A drone's propeller hub rocks up to 4 degrees each way, once per turn at up to 5,800 rpm, on two polymer bushes of 6 mm bore, 7 mm outside and 3 mm length, one on each side of a 6 mm thick aluminium post. We need the journal that runs in each bush: it goes over a 4.47 mm pin through the post, is held by the 5.7 mm head of an M3 screw in the pin's end, and must not let the bush wander off sideways. Each side carries about 230 N from the drive torque and 34 N of thrust, in rain and without oil; that makes 10,000 a year.

If the pin turned in the post, the aluminium hole would wear. So the journal is clamped hard against the post, and all the movement happens in the polymer bush.

For that, the length under the flange must exceed the bush's: 3.1 mm against 3 mm. The screw then clamps steel to the post, and the bush keeps 0.1 mm of end play. A flange 8.2 mm across and 0.8 mm thick covers the 7 mm bush, holds it sideways and gives the screw's head its seat.

The journal is 5.96 mm outside and 4.5 mm inside. The bush sees 232 N over 6 × 3 mm, about 13 MPa.

303 stainless turns easily and needs no coating in the rain. Outside and bore are finished in one chucking so that they run true; the flange is faced in a second. A slim taper at the tip leads it into the bush.

The part in CadQuery (millimetres):

```python
"""Pivot sleeve. The journal of the rocking hub, clamped against the post so that nothing moves in the aluminium."""

import cadquery as cq

PIVOT_FLANGE_D, PIVOT_FLANGE = 8.2, 0.8
PIVOT_D = 4.5
PIVOT_BUSH_BORE = 6
PIVOT_BUSH_L = 3
PIVOT_PLAY = 0.05
PIVOT_SLEEVE_L = PIVOT_BUSH_L + 2 * PIVOT_PLAY


def pivot_sleeve_profile():
    """From the underside of its flange."""
    bore, r, flange, length, c = PIVOT_D / 2, PIVOT_BUSH_BORE / 2 - 0.02, PIVOT_FLANGE_D / 2, PIVOT_SLEEVE_L, 0.1
    return [(bore, -length), (r - c, -length), (r, 3 * c - length), (r, 0), (flange, 0), (flange, PIVOT_FLANGE - 2 * c), (flange - 2 * c, PIVOT_FLANGE), (bore, PIVOT_FLANGE)]


profile = pivot_sleeve_profile()

result = cq.Workplane("XZ").polyline(profile).close().revolve(360, (0, 0, 0), (0, 1, 0))
```
